Carrying one finger of a pneumatic gripper, this sliding jaw moves 5.2 mm outward from closed, 120 times a minute, with up to 19 N either way at a fingertip 20 mm above its seat. Measured down from the body's front face and out from the gripper's axis, it runs in an anodised slot 8.7 mm wide between depths 2.8 and 6.3 mm, with a round inner end centred at radius 6.2 mm, crossed by a 4.4 mm slot 9.5 mm deep, and both open into a round chamber 8.8 mm across on the axis; a cover fills the top 1 mm, with a 4.5 mm notch from radius 7.5 mm outward, and the body ends at radius 19.5 mm. A cam drives it through a T-hook 2.6 mm wide and 1.2 mm thick on a neck 1.4 mm wide and 1.6 mm long, sloping outward to the rear at 40° to the axis, with its outer face starting at radius 7.8 mm and depth 7.5 mm when closed; the finger brings two M2 screws 6 mm apart along the travel and a 1.5 mm cross key 0.8 mm high, and 4,500 jaws are needed a year.

Sliding under a tipping load calls for a hard surface on a tough core, so the jaw is 16MnCr5, milled from flat bar, case-hardened and phosphated. Only the rails guide. They are ground to 8.62 by 3.42 mm, while the 4.2 mm web and the underside stay clear of the slot.

The finger seat is 10 by 4 mm and stands 1.4 mm above the body. A fingertip load of 19 N puts 19 × 20 = 380 N mm on it, about 45 N in the far M2 screw, which 4 mm of thread holds. The cross groove, 1 mm deep, takes the side thrust off the screws.

Behind the seat the jaw steps down to pass 0.15 mm under the cover. Its inner end slopes at 40° and has a broached T-groove, 2.8 mm wide and 1.3 mm deep, behind lips 1.3 mm thick. The walls beside the groove are 0.7 mm in the web. Tapered rail ends lead it into the slot.

CAD program (CadQuery, mm):

```python
"""Jaw. Its origin is the middle of the finger seat, 1.4 mm above the body's front face and, when closed, 13.2 mm from the gripper's axis.

x points outward, z out of the body's front. Names that end in _Z are heights above the body's rear face.
"""

import math
import cadquery as cq

THREAD_PITCH = {2: 0.4, 3: 0.5}
DRILL_POINT = 140
THREAD_MOUTH = 0.15  # chamfer on tapped holes
BODY_H = 31
WEB_SLOT_W = 4.4
RAIL_SLOT_W = 8.7
RAIL_SLOT_H = 3.5
RAIL_SLOT_DEPTH = 6.3
RAIL_SLOT_Z = BODY_H - RAIL_SLOT_DEPTH
RAIL_SLOT_END_R = 6.2  # centre of the slot's round inner end
WEB_SLOT_DEPTH = 9.5
WEB_SLOT_Z = BODY_H - WEB_SLOT_DEPTH
GUIDE_PLAY = 0.08  # 0.045 after anodising and phosphating
PLATE_T = 1
PLATE_Z = BODY_H - PLATE_T
PAD_L = 10
PAD_W = 4
PAD_R = 13.2  # closed
PAD_H = 1.4
PAD_Z = BODY_H + PAD_H
PAD_EDGE = 0.1
PAD_SHOULDER = 1.2  # below this the neck is as wide as the web
PAD_THREAD = 2
PAD_HOLE_PITCH = 6
PAD_THREAD_DEPTH = 4
PAD_DRILL_DEPTH = 4.8
KEY_GROOVE_W = 1.5  # locates the finger
KEY_GROOVE_DEPTH = 1
JAW_CLEAR = 0.15  # to the plate and to the slot's floor; only the rails guide
WEB_PLAY = 0.2
RAIL_W = RAIL_SLOT_W - GUIDE_PLAY
RAIL_H = RAIL_SLOT_H - GUIDE_PLAY
RAIL_BOTTOM = RAIL_SLOT_Z + GUIDE_PLAY / 2 - PAD_Z
RAIL_TOP = RAIL_BOTTOM + RAIL_H
WEB_W = WEB_SLOT_W - WEB_PLAY
JAW_BOTTOM = WEB_SLOT_Z + JAW_CLEAR - PAD_Z
JAW_STEP = PLATE_Z - JAW_CLEAR - PAD_Z  # the part that runs under the plate
JAW_L = 16.7  # the nose reaches under the hook as the cam is lowered in
JAW_NOSE = PAD_L / 2 - JAW_L
RAIL_NOSE = RAIL_SLOT_END_R + JAW_CLEAR - PAD_R  # the rails taper from here to the nose
WEDGE_ANGLE = 40
GROOVE_R = 2.5  # where the groove's floor comes out under the plate, jaws closed
GROOVE_W = 2.8
GROOVE_T = 1.3
GROOVE_NECK_W = 1.6
LIP_T = 1.3


def tapped_hole(size, thread_depth, drill_depth):
    """What drill and tap take out of a blind hole that goes down from z = 0."""
    major, core = size / 2, (size - THREAD_PITCH[size]) / 2
    point = core / math.tan(math.radians(DRILL_POINT / 2))
    return (
        cq.Workplane("XZ")
        .polyline([(0, 0), (major + THREAD_MOUTH, 0), (major, -THREAD_MOUTH), (major, -thread_depth), (core, -thread_depth),
                   (core, -drill_depth), (0, -drill_depth - point)])
        .close()
        .revolve(360, (0, 0), (0, 1))
    )


def wedge_plane(x, z):
    """Square to the wedge, through (x, 0, z): its x runs across the jaw, its y into the jaw, its z along the hook to the rear."""
    slope = math.radians(WEDGE_ANGLE)
    return cq.Plane(origin=(x, 0, z), xDir=(0, 1, 0), normal=(math.sin(slope), 0, -math.cos(slope)))


def jaw_plan():
    """Corners of the jaw seen from above."""
    half = [(JAW_NOSE, WEB_W / 2), (RAIL_NOSE, RAIL_W / 2), (PAD_L / 2, RAIL_W / 2)]
    return [(x, -y) for x, y in half] + half[::-1]


reach = 2 * PAD_L
wedge = wedge_plane(GROOVE_R - PAD_R, JAW_STEP)
finger_hole = tapped_hole(PAD_THREAD, PAD_THREAD_DEPTH, PAD_DRILL_DEPTH)

# the cross section: pad, web and rails
jaw = (
    cq.Workplane("YZ")
    .workplane(offset=JAW_NOSE)
    .polyline([
        (0, 0),
        (PAD_W / 2, 0),
        (PAD_W / 2, -PAD_SHOULDER),
        (WEB_W / 2, -PAD_SHOULDER),
        (WEB_W / 2, RAIL_TOP),
        (RAIL_W / 2, RAIL_TOP),
        (RAIL_W / 2, RAIL_BOTTOM),
        (WEB_W / 2, RAIL_BOTTOM),
        (WEB_W / 2, JAW_BOTTOM),
        (0, JAW_BOTTOM),
    ])
    .mirrorY()
    .extrude(JAW_L)
)
# tapered rail ends lead it into the slot
jaw = jaw.intersect(cq.Workplane().polyline(jaw_plan()).close().extrude(JAW_BOTTOM))
# step under the end plate
jaw = jaw.cut(
    cq.Workplane(origin=(-PAD_L / 2 - reach / 2, 0, JAW_STEP))
    .box(reach, RAIL_W, reach, centered=(True, True, False))
)
jaw = jaw.faces(">Z").edges().chamfer(PAD_EDGE)
# finger seat: cross groove and two threads
jaw = jaw.cut(cq.Workplane().rect(KEY_GROOVE_W, RAIL_W).extrude(-KEY_GROOVE_DEPTH))
for x in (-PAD_HOLE_PITCH / 2, PAD_HOLE_PITCH / 2):
    jaw = jaw.cut(finger_hole.translate((x, 0, 0)))
# sloping end with the T-groove
jaw = jaw.cut(
    cq.Workplane(wedge)
    .polyline([
        (0, 0),
        (GROOVE_W / 2, 0),
        (GROOVE_W / 2, -GROOVE_T),
        (GROOVE_NECK_W / 2, -GROOVE_T),
        (GROOVE_NECK_W / 2, -GROOVE_T - LIP_T),
        (reach / 2, -GROOVE_T - LIP_T),
        (reach / 2, -GROOVE_T - LIP_T - reach),
        (0, -GROOVE_T - LIP_T - reach),
    ])
    .mirrorY()
    .extrude(reach, both=True)
)

result = jaw
```
